We need the bowl that hides a ceiling fan's outlet box. Datum: four threaded lands of the bracket, facing down, 62.2 mm below the ceiling.

M4 screws are already started in the lands, on a 62 mm circle at 52, 128, 232 and 308 degrees, heads 7.6 mm wide. The fitter must be able to hang the part on them by hand before tightening.

A 25.4 mm rod passes through the middle and swings 27 degrees any way about a point 14.5 mm above the datum. A trim ring, 74 mm across, covers the underside round the rod. Its two hooks, 3 mm wide and 6 mm long, sit 33.8 mm from the axis at 0 and 180 degrees, rise through the part and slide 4.7 mm; two 2.4 mm pips at 32 mm radius, 32 and 212 degrees, then lock it.

Inside, the bracket's floor lies 0.8 mm above the datum and reaches 40.8 mm radius; near the ceiling the bracket's feet and the receiver reach 58 mm, with wires around them. The ceiling hole may be 140 mm wide. It carries only itself and the ring. Damp rooms; no screws in view. 30,000 yearly.

Only its own weight and the trim ring's hang on this part, so 0.8 mm drawing steel is enough, deep drawn in two steps, pierced and powder coated. The bowl opens from a flat floor to 165 mm at the rim, which covers the 140 mm hole and leaves room for wires beside the receiver. The rim stops 1 mm short of the ceiling, so that the floor seats on the lands first.

A 36 mm curve round the flat floor would clear a corner of the bracket's floor by only 0.1 mm, less than a drawn bowl can be relied on to hold. The curve's radius is therefore 24 mm, which leaves 0.6 mm.

At 27 degrees the rod's edge reaches 22 mm from the axis at the floor's underside; the bore is 48 mm wide.

Four keyholes do the hanging: the heads and their washers pass 8.8 mm holes, and an 18 degree turn brings the screws to the end of 4.5 mm slots. Two rectangular slots take the ring's hooks and two small holes its pips. All of these openings lie within 37 mm of the axis, so the ring hides them.

Mains wires lie inside the bowl, and its coat insulates it from the earthed bracket, so the screws alone would leave it unearthed. The bracket's designer is asked to put a toothed M4 washer, 8 mm wide and 0.5 mm thick, with outer teeth, on each screw before it is started, and to keep the lands' threads free of paint. Tightening then drives the teeth through the coat, and the screws earth the bowl. With the washers the heads reach 2.7 mm below the floor, and the ring has 3 mm of room there. Holes of 8.4 mm would do for the heads, but would leave the washers only 0.2 mm all round, and these can sit 0.15 mm off centre; 8.8 mm leaves them 0.4 mm.

The part in CadQuery (millimetres):

```python
"""Canopy, the way up it hangs. Its floor's underside is at z = 0, so the datum, the lands' face, is at z = 0.8."""

from math import cos, radians, sin, tan
import cadquery as cq

CEILING = 423
CANOPY_Z = 360
SHELL = 0.8
CANOPY = [(0, 0, 0), (46, 0, 24), (65, 14.5, 40), (77, 40, 110), (82.5, CEILING - 1 - CANOPY_Z, 0)]  # the 24 clears the bracket's floor
CLEAR = {3: 3.4, 4: 4.5, 5: 5.5}
EARTH_WASHER_D = 8  # toothed, under each screw's 7.6 mm head, to cut through the coat
CANOPY_SCREW_R, CANOPY_SCREW_ANGLES, CANOPY_TWIST = 31, (52, 128, 232, 308), 18
RING_BORE = 48
HOOK_X = 33.8
HOOK_W = 3
HOOK_L = 6
PIP_R = 32
PIP_D = 2.4
PIP_ANGLES = (32, 212)


def polar(r, angle):
    return r * cos(radians(angle)), r * sin(radians(angle))


def circle(r, angles):
    return [polar(r, angle) for angle in angles]


def bend(before, corner, after, r):
    """The centre of a rounded corner, and the start, middle and end of its arc."""
    u, v = (corner - before).normalized(), (after - corner).normalized()
    half = u.getAngle(v) / 2
    inward = (v - u).normalized()
    centre = corner + inward * (r / cos(half))
    reach = r * tan(half)
    return centre, (corner - u * reach, centre - inward * r, corner + v * reach)


def drawn(outside):
    """A round shell of sheet, with its rim trimmed level."""
    points = [cq.Vector(x, z, 0) for x, z, _ in outside]
    radii = [row[2] for row in outside[1:-1]]
    bends = [bend(*points[i:i + 3], r) for i, r in enumerate(radii)]
    rim = points[-1]
    rim_width = SHELL / (rim - points[-2]).normalized().y

    profile = cq.Workplane("XZ").moveTo(points[0].x, points[0].y)
    for _, (start, middle, end) in bends:
        profile = profile.lineTo(start.x, start.y).threePointArc(middle, end)
    profile = profile.lineTo(rim.x, rim.y).lineTo(rim.x - rim_width, rim.y)
    for (centre, arc), r in reversed(list(zip(bends, radii))):
        start, middle, end = [centre + (p - centre) * ((r - SHELL) / r) for p in arc]
        profile = profile.lineTo(end.x, end.y).threePointArc(middle, start)
    profile = profile.lineTo(points[0].x, points[0].y + SHELL).close()
    return profile.revolve(360, (0, 0, 0), (0, 1, 0))


def keyhole(r, twist, washer):
    """A slot for an M4 screw that is already started; its head and washer pass at the far end."""
    w = CLEAR[4] / 2
    return (
        cq.Workplane("XY")
        .moveTo(r - w, 0)
        .threePointArc(polar(r - w, twist / 2), polar(r - w, twist))
        .lineTo(*polar(r + w, twist))
        .threePointArc(polar(r + w, twist / 2), (r + w, 0))
        .threePointArc((r, -w), (r - w, 0))
        .close()
        .extrude(2 * SHELL, both=True)
        .moveTo(*polar(r, twist))
        .circle(washer / 2 + 0.4)
        .extrude(2 * SHELL, both=True)
    )


CANOPY_HOLES = [(RING_BORE, (0, 0)), *[(PIP_D, at) for at in circle(PIP_R, PIP_ANGLES)]]

canopy = drawn(CANOPY)
for d, at in CANOPY_HOLES:
    canopy = canopy.cut(cq.Workplane("XY").moveTo(*at).circle(d / 2).extrude(2 * SHELL, both=True))

# Four keyholes, and two slots for the trim ring's hooks.
screw_slot = keyhole(CANOPY_SCREW_R, CANOPY_TWIST, EARTH_WASHER_D)
for angle in CANOPY_SCREW_ANGLES:
    canopy = canopy.cut(screw_slot.rotate((0, 0, 0), (0, 0, 1), angle))

slot_w, slot_l = HOOK_W + 1.6, HOOK_L + 1.3
hook_slot = (
    cq.Workplane("XY")
    .moveTo(HOOK_X + HOOK_W / 2 + 0.6 - slot_w / 2, 0.1 - slot_l / 2)
    .rect(slot_w, slot_l)
    .extrude(2 * SHELL, both=True)
)
for angle in (0, 180):
    canopy = canopy.cut(hook_slot.rotate((0, 0, 0), (0, 0, 1), angle))

result = canopy
```
